This is the fixed tube of an actuator with 100 mm stroke. A plastic slider, 9.94 mm wide and 8.94 mm high with 1 mm corners, runs along it and must not turn under 0.11 N m. Below the slider lies a circuit board, 5 mm wide and 0.8 mm thick, with its underside 6.7 mm from the axis; switches on it are 3.5 mm wide and 0.9 mm high, and face the slider's finger. The rear 6.8 mm is bonded into a case recess, 16.2 mm round with flats 12.2 mm apart, where a 2.4 mm peg enters one flat 3.3 mm from the tube's end. The front cap seats 111.2 mm from that end. It is held by two 1 mm cross pins, 5.6 mm above and below the axis and 1.2 mm behind its seat, and can pull with 350 N. The pins pass through two tenons on the cap, 4.1 mm wide, which reach 2.3 mm into the tube and 6.65 mm from its axis. Mass counts. We make 5,000 a year.

Every feature that runs the full length fits in one extruded section, so the tube is 6063-T6, sawn to 111.2 mm. Steel of the same section would weigh 54 g instead of 19 g.

Outside it is a 16 mm round with flats 12 mm apart, which leaves 0.1 mm all round for epoxy. The 10 x 9 mm way is broached, because an extruded one would be too loose for a slider with 0.06 mm of play. It leaves 1 mm of wall at the flats.

A T-slot, 5.3 x 1 mm, holds the board under 1.2 mm lips, and its 4.2 mm mouth lets the switches through. The same slot above makes the section symmetrical and gives the cap a second hold.

Way and lower slot have lead-ins at the rear, where the tube slides over slider and board. A 2.5 mm hole takes the peg. The bond covers about 328 mm², so 350 N shears it at 1.1 MPa.

The part in CadQuery (millimetres):

```python
"""Guide tube 100.

Z runs from the tube's rear end toward the cap, Y points up, and -X is the back, where peg and pins enter.
"""

import cadquery as cq

LEAD_IN = 0.3
FUNNEL_R = 0.2
TUBE_IN = 6.8
PEG_X = 3.5
TUBE_D, TUBE_W, TUBE_EDGE = 16, 12, 0.4
WAY_W, WAY_H, WAY_R = 10, 9, 1  # the slider's way, broached to size
SLOT_MOUTH, SLOT_W, SLOT_FROM, SLOT_FLOOR, SLOT_R = 4.2, 5.3, 5.7, 6.7, 0.2
PEG_HOLE = 2.5
CAP_W = 14
CAP_AHEAD = 5.5
CAP_WALL = 1.1
CAP_PIN_D = 1
CAP_PIN_BACK = 1.2
CAP_PIN_APART = 11.2
TUBE_AHEAD = CAP_AHEAD - CAP_WALL


def flatted(d, across, length):
    """A round with two flats, which face along X."""
    flats = cq.Workplane("XY").rect(across, d + 1).extrude(length)
    return cq.Workplane("XY").circle(d / 2).extrude(length).intersect(flats)


def funnel(w, h, r=FUNNEL_R):
    """The room of the lead-in to an opening w x h, from z = 0 inward."""
    opening = cq.Sketch().rect(w + 2 * LEAD_IN, h + 2 * LEAD_IN).vertices().fillet(r + LEAD_IN)
    return cq.Workplane("XY").placeSketch(opening).extrude(LEAD_IN, taper=45)


def tube_room(length):
    """The slider's way with a slot above and below it."""
    mouths = cq.Workplane("XY").rect(SLOT_MOUTH, SLOT_FROM + SLOT_FLOOR).extrude(length)
    slots = (
        cq.Workplane("XY")
        .rarray(1, SLOT_FROM + SLOT_FLOOR, 1, 2)
        .rect(SLOT_W, SLOT_FLOOR - SLOT_FROM)
        .extrude(length)
    )
    return (
        cq.Workplane("XY")
        .rect(WAY_W, WAY_H)
        .extrude(length)
        .edges("|Z")
        .fillet(WAY_R)
        .union(mouths)
        .union(slots)
        .edges("|Z")
        .filter(lambda e: abs(e.Center().x) < SLOT_W / 2 + SLOT_R)
        .fillet(SLOT_R)
    )


def tube_length(stroke):
    return TUBE_IN + stroke + TUBE_AHEAD


def cap_pin_places(z):
    """Where the cap's two pins go in, at the cap's back flat; Z points along them."""
    return cq.Workplane("YZ", origin=(-CAP_W / 2, 0, z)).pushPoints(
        [(way * CAP_PIN_APART / 2, 0) for way in (1, -1)]
    )


stroke = 100
length = tube_length(stroke)

peg_hole = (
    cq.Workplane("YZ", origin=(0, 0, TUBE_IN - PEG_X)).circle(PEG_HOLE / 2).extrude(-TUBE_W)
)
pin_holes = cap_pin_places(length - CAP_PIN_BACK).circle(CAP_PIN_D / 2).extrude(CAP_W)

result = (
    flatted(TUBE_D, TUBE_W, length)
    .edges("|Z")
    .fillet(TUBE_EDGE)
    .cut(tube_room(length))
    .cut(funnel(WAY_W, WAY_H, WAY_R))
    .cut(funnel(SLOT_W, SLOT_FLOOR - SLOT_FROM).translate((0, -(SLOT_FROM + SLOT_FLOOR) / 2, 0)))
    .cut(peg_hole)
    .cut(pin_holes)
)
```
